Two pivots of a hand splint, wrist and knuckle, are closed from outside by the same screw: 300 a year. Measure from the face its head bears on.

- Each nut is tapped M4. At the wrist the thread runs from 0.8 to 8.7 mm deep, at the knuckle from 0.2 to 6.35 mm. Behind each nut lies a skin pad, so nothing may come through.
- At the wrist the head turns on an acetal washer, 16 mm outside, over an 8 mm bore. At the knuckle it holds a steel lever with an 8.15 mm keyed hole.
- A pin beside the wrist leaves a radius of 9 mm free.

The wrist's screw is also a lock. A clinician tightens it to 1.6 N m with a plain screwdriver, on the wearer, for 860 to 1050 N of clamp. A quarter turn back must free the joint. Expect sweat, rain and sleeves brushing past.

A wide, low head does most of the work. At 17.5 mm it covers the whole acetal washer and stays 0.25 mm clear of the pin. Over the 8 mm bore the washer then carries 1050 N on 151 mm², about 7 MPa. The head is 2.5 mm high and slopes to a 1.3 mm rim so that sleeves slide over it. A slot 1.2 mm wide and 1 mm deep runs right across, for a broad blade.

The shank is 6 mm long, which ends 0.35 mm inside the shorter nut. A 3 mm relief, 1.5 mm long, lets the thread finish short of the head. This is the weakest section: 1050 N on 7.1 mm² is 148 MPa, with the twist of tightening on top. About 0.5 N m of that passes through the relief, which is 94 MPa of shear and makes about 220 MPa together. Soft 303 can yield at 205 MPa, so it has no margin. The 0.7 mm pitch gives 0.18 mm in a quarter turn. Eased that far, the screw has no clamp left to hold it, and a bare thread could work out of the nut. So I have the thread given a reusable locking coat of nylon, which grips the nut's thread and keeps the screw where the clinician leaves it. I order it to drag by 0.3 N m at most. The clinician must add that drag to the 1.6 N m, up to 1.9 N m at the driver, or nearly a fifth of the clamp is lost. The relief then carries up to 0.8 N m, which is 151 MPa of shear and makes about 300 MPa together with the pull.

I turn it from cold-drawn 303 with a proof stress of at least 350 MPa, which cuts cleanly and resists sweat, and mill the slot.

The part in CadQuery (millimetres):

```python
"""Pivot screw. The head bears on z = 0."""

import cadquery as cq

HEAD_D, HEAD_FACE_D, HEAD_H, HEAD_RIM = 17.5, 13, 2.5, 1.3
HEAD_SLOT_W, HEAD_SLOT_DEPTH = 1.2, 1
THREAD_D = 4  # M4, with a reusable locking coat of nylon
SHANK_L = 6
RELIEF_D, RELIEF_W = 3, 1.5
TIP_CHAMFER = 0.5

screw = (
    cq.Workplane("XZ")
    .polyline([
        (0, -SHANK_L),
        (THREAD_D / 2 - TIP_CHAMFER, -SHANK_L),
        (THREAD_D / 2, TIP_CHAMFER - SHANK_L),
        (THREAD_D / 2, -RELIEF_W),
        (RELIEF_D / 2, -RELIEF_W),
        (RELIEF_D / 2, 0),
        (HEAD_D / 2, 0),
        (HEAD_D / 2, HEAD_RIM),
        (HEAD_FACE_D / 2, HEAD_H),
        (0, HEAD_H),
    ])
    .close()
    .revolve(360, (0, 0, 0), (0, 1, 0))
)

slot = (
    cq.Workplane("XY", origin=(0, 0, HEAD_H))
    .rect(HEAD_D, HEAD_SLOT_W)
    .extrude(-HEAD_SLOT_DEPTH)
)

result = screw.cut(slot)
```
